- The forearm of a robot's wrist: it encloses the gear motor that rolls the gripper, and carries the gripper's load back to the tilt joint.
- Datum: rear face, 0 mm. There it bolts to a flat bridge with four 9 mm holes on a 22 mm square, whose screws enter by 12 mm, and two dowel holes 34 mm apart.
- Front: a bearing head with a spigot of 79.9 mm diameter, 20 mm long, seats at 181 mm. It has four M6 threads in its side, 10 mm behind the seat.
- The motor hangs from that head: 79 mm flange, 62 mm body, tail ending at 18 mm.
- A sealed M16 x 1.5 cable gland enters from the side, 30 mm from the rear face.
- Load: 110 N m of bending at the rear face, 46 N m of twist, jolts of 2 g. Rain.
- Yearly need: 30.

The motor sets the size. Its 79 mm flange and the head's spigot call for an 80 mm bore. A closed-ended tube round it is a turned part, from 6061-T6 bar.

- The outside is 90 mm. The 5 mm wall sees only about 4 MPa from 110 N m, so strength doesn't decide it; it gives the M16 x 1.5 gland its thread, 2.4 turns under its spot face.
- The floor is 14 mm thick: enough for 12 mm of M8 screw, and it leaves 4 mm behind the motor's tail.
- Two 8 mm dowels are pressed into the floor and take the twist, so the screws only clamp.
- The gland's hole is beside the motor's narrow tail, where there is room for the leads to turn.
- Each way in for rain is closed. The bare round wall falls away by 0.9 mm at the sides of the gland's 18 mm hexagon, where it couldn't seal, so the hole has a spot face of 22 mm diameter, 1.4 mm deep. The round drops by 1.37 mm at 11 mm from the hole's axis, so the face is flat right across; the 3.6 mm of wall left there gives 2.4 turns of thread, still enough to hold a cable gland. The head's spigot has 0.1 mm of play and no seal, so it goes in with flange sealant along its full 20 mm, which also stops rain that enters by the four radial screw holes; the sealant is renewed whenever the head comes out. The four M8 threads run right through the floor, so their screws go in with medium thread lock, which seals them; the pressed dowels fill their own holes.
- Four 6.6 mm holes near the front take radial screws. The head and motor then draw out forwards as one unit.
- A 6 mm chamfer takes off the rear corner.

CAD program (build123d, mm):

```python
"""Roll barrel. z runs forward from the tilt axis, so the rear face, the brief's 0 mm, lies at z = 104; +y is up, and +x is the robot's left."""

import math
from build123d import *

PAD_PITCH = 22
PAD_DOWEL = 17
BRIDGE = (82, 104)
ROLL_D = 90
ROLL_BORE = 80
ROLL_JOINT = 285
ROLL_SPIGOT = 20
ROLL_GLAND = 134
ROLL_GLAND_SEAT = (22, 1.4)  # diameter and depth of the flat on which the gland's hexagon seals
CLEARANCE = {3: 3.4, 4: 4.5, 5: 5.5, 6: 6.6, 8: 9, 10: 11, 12: 13}
X, Y, Z = Vector(1, 0, 0), Vector(0, 1, 0), Vector(0, 0, 1)
ON_BASE = (Align.CENTER, Align.CENTER, Align.MIN)
CUT = Mode.SUBTRACT


def at(origin, z=Z, x=None):
    """The place whose origin, z axis and x axis are these."""
    z = Vector(z).normalized()
    return Location(Plane(Vector(origin), x_dir=x if x is not None else (Y if abs(z.X) > 0.99 else X - z * z.X), z_dir=z))


def bolt_circle(d, count, start=0, centre=(0, 0)):
    turns = [math.radians(start + k * 360 / count) for k in range(count)]
    return [(centre[0] + d / 2 * math.cos(a), centre[1] + d / 2 * math.sin(a)) for a in turns]


def square(half):
    return [(a, b) for a in (-half, half) for b in (-half, half)]


def outline(*corners):
    """A sketch through corners (x, y) or (x, y, radius)."""
    with BuildSketch(mode=Mode.PRIVATE) as shape:
        Polygon(*[corner[:2] for corner in corners], align=None)
        for x, y, *radius in corners:
            if radius:
                fillet(shape.vertices().sort_by_distance((x, y, 0))[0], radius[0])
    return shape.sketch


def half_section(*corners):
    """The sketch of a turned piece through corners (diameter, z) or (diameter, z, chamfer)."""
    points, drawn = [Vector(corner[0] / 2, corner[1]) for corner in corners], []
    for k, (point, corner) in enumerate(zip(points, corners)):
        neighbours = points[k - 1], points[(k + 1) % len(points)]
        drawn += [point + (other - point).normalized() * corner[2] for other in neighbours] if len(corner) > 2 else [point]
    return Plane.XZ * outline(*[(point.X, point.Y) for point in drawn])


def level(points, z):
    return [(x, y, z) for x, y in points]


def drill(d, depth, mouths, face=Z):
    """Holes into the face that looks this way."""
    with Locations(*[at(mouth, -Vector(face)) for mouth in mouths]):
        Cylinder(d / 2, depth, align=ON_BASE, mode=CUT)


def radial(d, z, count, start=0):
    """Mouth and outward way of holes spaced round a barrel."""
    return [(Vector(x, y, z), Vector(x, y).normalized()) for x, y in bolt_circle(d, count, start)]


PAD_SCREWS, PAD_DOWELS = square(PAD_PITCH / 2), [(0, -PAD_DOWEL), (0, PAD_DOWEL)]  # four M8 keep the face shut up to 320 N m, and two dowels take the twist
BARREL_DOWELS = level(PAD_DOWELS, BRIDGE[1])


def roll_barrel_blank():
    floor = BRIDGE[1] + 14
    with BuildPart() as blank:
        revolve(half_section((0, BRIDGE[1]), (ROLL_D, BRIDGE[1], 6), (ROLL_D, ROLL_JOINT, 0.5), (ROLL_BORE, ROLL_JOINT, 0.5), (ROLL_BORE, floor), (0, floor)))
    return blank.part


with BuildPart() as barrel:
    add(roll_barrel_blank())
    drill(8, 14, level(PAD_SCREWS, BRIDGE[1]) + BARREL_DOWELS, -Z)
    drill(*ROLL_GLAND_SEAT, [(ROLL_D / 2, 0, ROLL_GLAND)], X)
    drill(16, 8, [(ROLL_D / 2, 0, ROLL_GLAND)], X)
    for mouth, face in radial(ROLL_D, ROLL_JOINT - ROLL_SPIGOT / 2, 4, 45):
        drill(CLEARANCE[6], 7, [mouth], face)

result = barrel.part
```
